Body of a small navigation lamp at the tip of a drone arm. It carries an LED board and a lens, keeps out water jets and takes the LEDs' heat to the arm.

Datum: its back face, which sits on a flat aluminium nose; z forward.
- Nose: two M2 threads at y ±8.5, 4.5 mm deep. M2 × 12 screws pass through board and body, with a 2 × 1 O-ring round each
- Board: 22 mm across, 1.6 thick
- Lead: 1.6 mm, in a grommet for a 3 mm hole, at x −5.5, y −7
- Lens: flange 25.8 mm across and 1.5 thick; skirt 22 mm across and 3.2 long, with a 22 × 1 O-ring round it
- Bezel: thread M27 × 0.75, 29 mm outside, 8.6 long; its 1 mm lip presses the flange, front face at z 14.6
- A rubber cover grips the lamp at 29 mm, up to z 13.5

2,000 a year.

Its outside, thread and bore share one axis, so it is turned and threaded from 6061 bar, drilled from the back and anodised.

The lens flange must sit 2.5 mm behind the front, so the rim is at z 12.1. A 7 mm floor brings the board up close behind the lens's skirt, and is a short, thick path for heat. The M2 × 12 screws then reach 3.4 mm into the nose.

O-ring seats are 0.78 mm deep for 1 mm cords: 22% squeeze, under the lens and round both screws at the back. The flange rests on the solid rim, so nobody can crush the ring by overtightening.

A 29 mm collar, 5.5 mm long, continues the bezel's outside for the cover to grip. The bezel stops 0.5 mm short of it, so it always clamps the lens first. The thread's relief lies level with the floor, where the wall behind it is solid.

CAD program (FreeCAD, mm):

```python
"""Lamp holder."""

import FreeCAD as App
import Part
from FreeCAD import Vector

HOLDER_D, LAMP_H = 29, 14.6
HOLDER_FLOOR, HOLDER_BORE, HOLDER_SHOULDER = 7, 22.3, 5.5
BEZEL_THREAD = 27
THREAD_RELIEF = 1.5
BEZEL_LIP = 1
LENS_FLANGE = (25.8, 1.5)
ORING_GAP = 0.78
ORING_SEAT_D = 24.4
SCREW_SEAL_SEAT_D = 4.5
LAMP_SCREW_Y = 8.5
LAMP_SCREW_HOLE = 2.2
LAMP_LEAD_AT = (-5.5, -7)
LAMP_LEAD_HOLE = 3
HOLDER_H = LAMP_H - BEZEL_LIP - LENS_FLANGE[1]


def outline(points):
    """A flat face through the points."""
    corners = [Vector(x, 0, z) for x, z in points]
    return Part.Face(Part.makePolygon(corners + corners[:1]))


RELIEF_D = BEZEL_THREAD - 1.1
HOLDER_OUTSIDE = [(HOLDER_D / 2 - 0.5, 0), (HOLDER_D / 2, 0.5), (HOLDER_D / 2, HOLDER_SHOULDER), (RELIEF_D / 2, HOLDER_SHOULDER), (RELIEF_D / 2, HOLDER_SHOULDER + THREAD_RELIEF),
                  (BEZEL_THREAD / 2, HOLDER_SHOULDER + THREAD_RELIEF), (BEZEL_THREAD / 2, HOLDER_H - 0.5), (BEZEL_THREAD / 2 - 0.5, HOLDER_H)]
HOLDER_INSIDE = [(ORING_SEAT_D / 2, HOLDER_H), (ORING_SEAT_D / 2, HOLDER_H - ORING_GAP), (HOLDER_BORE / 2, HOLDER_H - ORING_GAP), (HOLDER_BORE / 2, HOLDER_FLOOR)]
LAMP_SCREWS = [(0, LAMP_SCREW_Y), (0, -LAMP_SCREW_Y)]

holder = outline([(0, 0), *HOLDER_OUTSIDE, *HOLDER_INSIDE, (0, HOLDER_FLOOR)]).revolve(Vector(0, 0, 0), Vector(0, 0, 1), 360)
for x, y in LAMP_SCREWS:
    holder = holder.cut(Part.makeCylinder(LAMP_SCREW_HOLE / 2, HOLDER_FLOOR, Vector(x, y, 0)))
    holder = holder.cut(Part.makeCylinder(SCREW_SEAL_SEAT_D / 2, ORING_GAP, Vector(x, y, 0)))
holder = holder.cut(Part.makeCylinder(LAMP_LEAD_HOLE / 2, HOLDER_FLOOR, Vector(*LAMP_LEAD_AT, 0)))

result = holder
Part.show(result)
```
